Under the acrylic lid of a vacuum chamber, a stainless feed tube hangs through a stack of soft and steel washers, and this part draws the stack together. Measured down from the underside of the lowest steel washer (27 mm across, 14.2 mm bore), the tube's male G1/4 thread ends at 9.9 mm, with a chamfer on its last 0.9 mm; nothing may hang below the tube, because a mixing cup stands there, and an 8 mm key must reach into the tube's end to hold it. The part is tightened with 5 N m, keeps about 1.8 kN on the washers in vacuum, resin vapour and soapy water at 5 to 50 °C, and is needed 3,000 times a year.

The part has to hold 1.8 kN on a short thread without hanging below the tube.

- **Height:** 9 mm. It ends where the tube's chamfer begins, so the nut uses all the full thread below the washer: 9 / 1.337 = 6.7 turns.
- **Hexagon:** 19 mm across flats. That leaves 2.9 mm of wall outside the thread. The face bears on the washer between its 14.2 mm bore and an 18.6 mm circle, 113 mm², so the pressure is 1,800 / 113 = 16 MPa.
- **Through thread:** G1/4 from face to face, which leaves the tube's end open for the key.
- **Both faces alike:** each has a 30° chamfer, so the nut can go on either way up.

Brass C360 cuts freely, does not rust in washing water, and does not gall on a stainless thread as a stainless nut could. Hexagon bar is sawn, then faced, bored and threaded on a lathe, so the flats need no milling. Tumbling takes off the burrs.

The part in CadQuery (millimetres):

```python
"""Feed nut: z = 0 at its lower face, z up; the steel washer's underside rests on the upper face, at z = 9."""

import math
import cadquery as cq

PIPE_D = 13.16
NUT_AF, NUT_H = 19, 9


def hex_chamfer(af, face, way):
    """Outline of the 30 degree chamfer on a hexagon's face."""
    r, corner = af / 2 - 0.2, af * 0.6
    return [(r, face), (corner, face + way * (corner - r) * math.tan(math.radians(30)))]


def hexagon(af, start, end):
    bar = (
        cq.Workplane("XY")
        .workplane(offset=start)
        .polygon(6, af / math.cos(math.radians(30)))
        .extrude(end - start)
    )
    envelope = (
        cq.Workplane("XZ")
        .polyline([(0, start), *hex_chamfer(af, start, 1), *hex_chamfer(af, end, -1)[::-1], (0, end)])
        .close()
        .revolve(360, (0, 0, 0), (0, 1, 0))
    )
    return bar.intersect(envelope)


nut = hexagon(NUT_AF, 0, NUT_H).faces(">Z").workplane(origin=(0, 0, NUT_H)).hole(PIPE_D)

result = nut
```
